To stop a window handle's lever from rattling or dropping under its own weight, a spring must press between its fixed backplate and a steel washer that turns with the lever. The two faces are 1.05 mm apart, and 0.87 to 1.15 mm with the scatter of paint and castings. Over that range the force should stay between about 25 and 70 N.

An 11.9 mm spigot passes through the middle. The plate's hollow is 15.2 mm across at its floor, with two opposite channels, 2.9 mm wide and 22.8 mm from end to end. The spring must not turn, since it would wear the plate's zinc. It is greased, may get damp, and sees 50,000 quarter turns each way. The yearly number is 200,000.

The ring between spigot and hollow is under 2 mm wide, too little for a soft spring within 1 mm of height. The channels offer a longer span, so the washer has two ears, 22 mm across and 2.5 mm wide. They also keep it from turning.

It is one long bow. The ears' tips stand on the plate and the crown bears on the turning washer, steel on greased steel. Hard 301 stainless strip, 0.8 mm thick, still leaves 0.07 mm in the tightest gap. The free bow is 0.7 mm, and 0.25 mm remains at the nominal gap, with an estimated 33 N, to be tested.

Pressed flat, its bending stress is about 190,000 x 0.4 x 8 x 0.7 / 22² = 880 MPa, which hard strip stands. The bore is 12.1 mm and the ring 14.8 mm, which leaves 0.1 mm a side round the spigot and 0.2 mm in the hollow. The washer can shift by that 0.2 mm, so its bore may touch the turning spigot. The spring's force does not press it there, but the test should also look for wear on the spigot. It is pierced, blanked and pressed.

The part in FreeCAD (millimetres):

```python
"""Wave washer. At its free height: fitted, the steel washer that turns with the lever presses its crown in."""

import FreeCAD as App
import Part
from FreeCAD import Vector
from math import sqrt

PLATE_W = 17
SPIGOT_D = 11.9
RING_D = 14.8
RING_BORE = SPIGOT_D + 0.2
WAVE_T = 0.8
WAVE_FREE = 0.7
EAR_W, EAR_SPAN = 2.5, 22  # it stands on two ears, which keep it from turning


def eared(d, width, span, amount):
    """A circle with two ears."""
    disc = Part.makeCylinder(d / 2, 2 * amount, Vector(0, 0, -amount))
    disc.rotate(Vector(0, 0, 0), Vector(0, 0, 1), 90)  # puts the seam inside an ear
    ears = Part.makeBox(width, span, 2 * amount, Vector(-width / 2, -span / 2, -amount))
    body = disc.fuse(ears).removeSplitter()
    corners = [
        e
        for e in body.Edges
        if abs(e.tangentAt(e.FirstParameter).z) > 0.99 and abs(e.CenterOfMass.y) > 1
    ]
    return body.makeFillet(0.8, corners)


def wave():
    """A bowed sheet as thick as the washer, carried on past its outline; on its hollow side the tips of the ears lie at z = 0."""
    r = EAR_SPAN**2 / (8 * WAVE_FREE) + WAVE_FREE / 2
    end = r - WAVE_FREE - sqrt(r**2 - PLATE_W**2)
    a = Vector(-PLATE_W, -PLATE_W, end)
    b = Vector(-PLATE_W, PLATE_W, end)
    c = Vector(-PLATE_W, PLATE_W, end - WAVE_T)
    d = Vector(-PLATE_W, -PLATE_W, end - WAVE_T)
    profile = Part.Wire([
        Part.Arc(a, Vector(-PLATE_W, 0, -WAVE_FREE), b).toShape(),
        Part.LineSegment(b, c).toShape(),
        Part.Arc(c, Vector(-PLATE_W, 0, -WAVE_FREE - WAVE_T), d).toShape(),
        Part.LineSegment(d, a).toShape(),
    ])
    return Part.Face(profile).extrude(Vector(2 * PLATE_W, 0, 0))


height = 2 * WAVE_T + WAVE_FREE
washer = (
    eared(RING_D, EAR_W, EAR_SPAN, height)
    .cut(Part.makeCylinder(RING_BORE / 2, 2 * height, Vector(0, 0, -height)))
    .common(wave())
)

result = washer
Part.show(result)
```
